This is the moving contact of a breaker pole: it carries 8 A all the time and has to open on a short circuit. Measure from its 2 mm pivot pin, switch closed.

The fixed silver tip, 4 mm wide and 3 long, is centred 21.5 back, its underside 0.5 up. The arm closes upward against it. A coil spring, 2 mm inside, presses rearward with 17 N at 1.3 forward, 4.8 down. With the switch open, a 2.4 mm peg stops the arm's upper edge 5.1 back, 0.3 below the pin's axis. Hubs on the pin leave 1.8 mm of width. A flexible lead of 2 mm² is welded on underneath, about 4.5 back. A striker, 5.4 mm across and centred 12.5 back, comes down 4 mm from 5.6 up. It frees a latch within 3.7 mm, and must knock the arm open only after that. Make 600,000 a year.

Current and shape both suit a flat blank, so the arm is stamped from 1.5 mm copper, with no bends. That leaves 0.3 mm of side play between the hubs. The narrowest section on the way to the contact is about 2.26 × 1.5 = 3.4 mm², or 2.4 A/mm² at 8 A.

The arm's upper edge is itself the moving contact: a raised land, flat over about 2.0 mm, meets the fixed tip, and silver plating keeps its resistance low. The spring's 17 N acts 4.8 mm below the pin, which gives 17 × 4.8 / 21.5 = 3.8 N at the contact.

A nib, 1.5 mm thick and 1.2 high over its whole length, enters the spring and keeps it in place. Its diagonal is 1.92 mm, 0.08 less than the 2 mm inside. A root 1.4 mm high would bring the diagonal to 2.05 mm, 0.05 too much, and the end coil would jam before it is seated. A hump on the upper edge stands 1.9 mm above the pin's axis, so the striker reaches it after 5.6 − 1.9 = 3.7 mm, when the latch has let go. The pivot hole is 2.12 mm, a running fit.

The model, in FreeCAD:

```python
"""Contact arm."""

from math import sin, tan

import FreeCAD as App
import Part
from FreeCAD import Vector

PITCH = 17.5
SIDE = PITCH / 2
PIN_D = 2
ARM_T = 1.5
ARM_HUMP = 1.9  # the striker reaches it only once the latch has let go
CONTACT = (21.5, 0.5)
CONTACT_SEAT = (-7.3, -1.3, -4.8)  # from, to, height


def pad(points, start, end):
    """Feature: an outline of corners (y, z) or (y, z, radius), extruded from start to end."""
    places = [Vector(start, p[0], p[1]) for p in points]
    corners = []
    for i, p in enumerate(points):
        corner = places[i]
        if len(p) == 2:
            corners.append((corner,))
            continue
        r = p[2]
        back = (places[i - 1] - corner).normalize()
        ahead = (places[(i + 1) % len(places)] - corner).normalize()
        half = back.getAngle(ahead) / 2
        inward = (back + ahead).normalize()
        reach = r / tan(half)
        corners.append((corner + back * reach, corner + inward * (r / sin(half) - r), corner + ahead * reach))

    edges = []
    for i, corner in enumerate(corners):
        edges.append(Part.LineSegment(corners[i - 1][-1], corner[0]).toShape())
        if len(corner) == 3:
            edges.append(Part.Arc(*corner).toShape())
    return Part.Face(Part.Wire(edges)).extrude(Vector(end - start, 0, 0))


def boss(at, d, start, end):
    """Feature: a round boss or hole."""
    return Part.makeCylinder(d / 2, end - start, Vector(start, *at), Vector(1, 0, 0))


def arm_outline():
    """The striker knocks it open by the hump."""
    y, z = CONTACT
    _, tail, seat = CONTACT_SEAT
    return [(-2.6, 2.6, 2), (2.6, 2.6, 2), (2.6, -0.3, 0.8), (8.5, -0.3, 0.8), (10.2, ARM_HUMP, 0.8), (12.2, ARM_HUMP, 0.8), (13.5, -0.3, 0.8), (y - 4, -0.3, 2), (y - 2, z, 2), (y + 1.2, z, 1.2), (y + 1.8, -2.2, 0.7), (4, -3.4, 1.5), (1.5, -7, 0.7), (tail, -7, 0.4),
            (tail, seat - 0.6), (tail - 1.6, seat - 0.6, 0.4), (tail - 1.6, seat + 0.6, 0.4), (tail, seat + 0.6), (tail, -2.8), (-2.6, -1.5, 1)]  # the nib's diagonal clears the spring's 2 mm inside


arm = pad(arm_outline(), -ARM_T / 2, ARM_T / 2)
arm = arm.cut(boss((0, 0), PIN_D + 0.12, -SIDE, SIDE))

result = arm
Part.show(result)
```
